A rigid hand must hang from the side of a robot's last wrist actuator and swing under it by 60 degrees each way. Measure from the point where the actuator's axis, x, crosses the hand's centre line, z. The output face is at x = 20, with a 10 mm pilot and four M3 threads on an 18 mm circle. The wrist's fixed barrel has a radius of 27 mm about x and ends at x = 19.5. The hand's wrist end measures 32 by 38 mm, sits centred below the axis, and may start no more than 45 mm from it. The actuator peaks at 8 N m, and a 2 kg prop acts 97 mm below the axis, in any direction. The shop needs 100 a year.

The hand has to pass under the barrel while its only support is at one end, so the piece is an angle: a plate on the output and a flange beneath. Both are 4 mm thick and milled from 7075-T6.

The flange's top lies 29 mm below the axis, so it clears the 27 mm barrel by 2 mm at every angle. Its underside is at 33 mm, so the hand can start well within the 45 mm allowed. It is round under the hand, with 17 mm radius, and runs straight on into the plate so that the corner is 34 mm long.

The prop bends the plate most when it pulls along x. At the edge of the output, 13 mm below the axis, that is 19.6 N × 84 mm = 1,650 N mm on a section about 30 mm wide: 1,650 / 79 = 21 MPa. Four clearance holes on a 24 mm circle let screws run down into the hand. Their heads stand under the barrel, so they must be low. The gap there is 2 mm at the middle but, as the barrel is round, 2.6 mm at the heads' inner edges, 5.7 mm to each side: a pan head 5.5 mm across and 2.4 mm high clears the barrel by 0.2 mm, but an M3 cap screw's 3 mm head would strike it. The hand is screwed on before the plate is bolted to the output, as the barrel then covers these heads.

The part in CadQuery (millimetres):

```python
"""Hand bracket. Carries a hand; with tapped holes and turned over, it carries the head."""

import math
import cadquery as cq

LEAD_IN = 0.4
MINI_FACE = 20
CUFF, CUFF_THICK = 29, 4  # the hand's flange below the wrist yaw axis, and the head's above the neck pitch axis
hole = 3.4  # ISO 273 medium

thick = 4  # of the turned link, under the screw heads
pilot, across = 10, 18  # a bolt circle round a pilot
out, half = MINI_FACE + thick, 17

# The plate's sides run from the flange's corners tangentially into its round top
r = 13
angle = math.atan2(-CUFF, half) + math.acos(r / math.hypot(half, CUFF))
u, v = r * math.cos(angle), r * math.sin(angle)

plate = (
    cq.Workplane("YZ")
    .workplane(offset=MINI_FACE)
    .moveTo(-half, -CUFF)
    .lineTo(half, -CUFF)
    .lineTo(u, v)
    .threePointArc((0, r), (-u, v))
    .close()
    .extrude(thick)
    .faces(">X")
    .workplane(origin=(0, 0, 0))
    .hole(pilot)
)

# A lead-in at the mouth of the pilot bore
plate = (
    plate.faces("<X")
    .edges("%CIRCLE")
    .edges(cq.selectors.RadiusNthSelector(0))
    .chamfer(LEAD_IN)
    .faces(">X")
    .workplane(origin=(0, 0, 0))
    .polarArray(across / 2, 45, 360, 4)
    .hole(hole)
)

flange = (
    cq.Workplane("XY")
    .workplane(offset=-CUFF - CUFF_THICK)
    .moveTo(0, -half)
    .lineTo(out, -half)
    .lineTo(out, half)
    .lineTo(0, half)
    .threePointArc((-half, 0), (0, -half))
    .close()
    .extrude(CUFF_THICK)
    .faces(">Z")
    .workplane(origin=(0, 0, 0))
    .hole(10)
    .faces(">Z")
    .workplane(origin=(0, 0, 0))
    .polarArray(24 / 2, 45, 360, 4)
    .hole(hole)
)

result = plate.union(flange)
```
